- Datum: the outer face of a bearing housing, on the ball screw's axis.
- The part keeps two angular contact bearings, 26 outside, a sliding fit in the housing's 26 bore. Their outer rings end 2 below the datum.
- It must press on the outer rings only; the inner rings turn with the screw.
- A lock nut, 18.5 across its corners, turns on the axis from 2 below to 3 above the datum.
- Housing: four M3 threads on a 32 circle, 8.5 deep.
- A motor bracket bolts to the same face afterwards. Its 38.1 bore surrounds this part, and has to come concentric with the bearings.
- Thrust toward the motor: 310 N at most.
- Needed: 300 a year.

Everything here is round and on one axis, so the cap is turned from 6061 and then drilled.

The spigot is 2.3 long where the rings lie 2 deep. The flange therefore stands 0.3 clear of the housing, and the screws' whole force goes into the outer rings. If the flange touched first, the bearings could creep. The spigot is 25.9 outside and 22.5 inside, so it bears on the outer ring's rim and leaves the lock nut 2 a side.

The flange does a second job. At 38.05 it enters the bracket's 38.1 bore and centres the motor on the bearings to within 0.1, with no dowels.

That diameter is tight for the screws. An M3 head of 5.5 on the 32 circle ends 0.3 inside the rim, and overhangs its 0.5 bevel by 0.2. The flange is 5 thick, and an M3 x 12 has 6.7 of thread. At full thrust each screw takes at most 310 / 4 = 78 N on top of its preload.

CAD program (CadQuery, mm):

```python
"""Bearing cap. z = 0 is the flange's underside, 0.3 outside the housing's face; z points to the motor."""

import math
import cadquery as cq

CLEAR = {3: 3.4, 4: 4.5, 5: 5.5, 6: 6.6, 8: 9}
CAP_D, CAP_FLANGE, CAP_GAP = 38.05, 5, 0.3  # the flange stands clear, so that the spigot clamps the outer rings
CAP_HOLES = [(16 * math.cos(a), 16 * math.sin(a)) for a in map(math.radians, (45, 135, 225, 315))]
BEARING_CAP = [(25.9, -2 - CAP_GAP), (25.9, 0), (CAP_D, 0), (CAP_D, CAP_FLANGE - 0.5), (CAP_D - 1, CAP_FLANGE)], [(22.5, -2 - CAP_GAP), (22.5, CAP_FLANGE)]


def spin(outside, bore):
    """Revolves a profile of (diameter, z) about z."""
    profile = [(d / 2, z) for d, z in [*outside, *reversed(bore)]]
    return cq.Workplane("XZ").polyline(profile).close().revolve(360, (0, 0, 0), (0, 1, 0))


holes = cq.Workplane("XY").pushPoints(CAP_HOLES).circle(CLEAR[3] / 2).extrude(CAP_FLANGE)
cap = spin(*BEARING_CAP).cut(holes)

result = cap
```
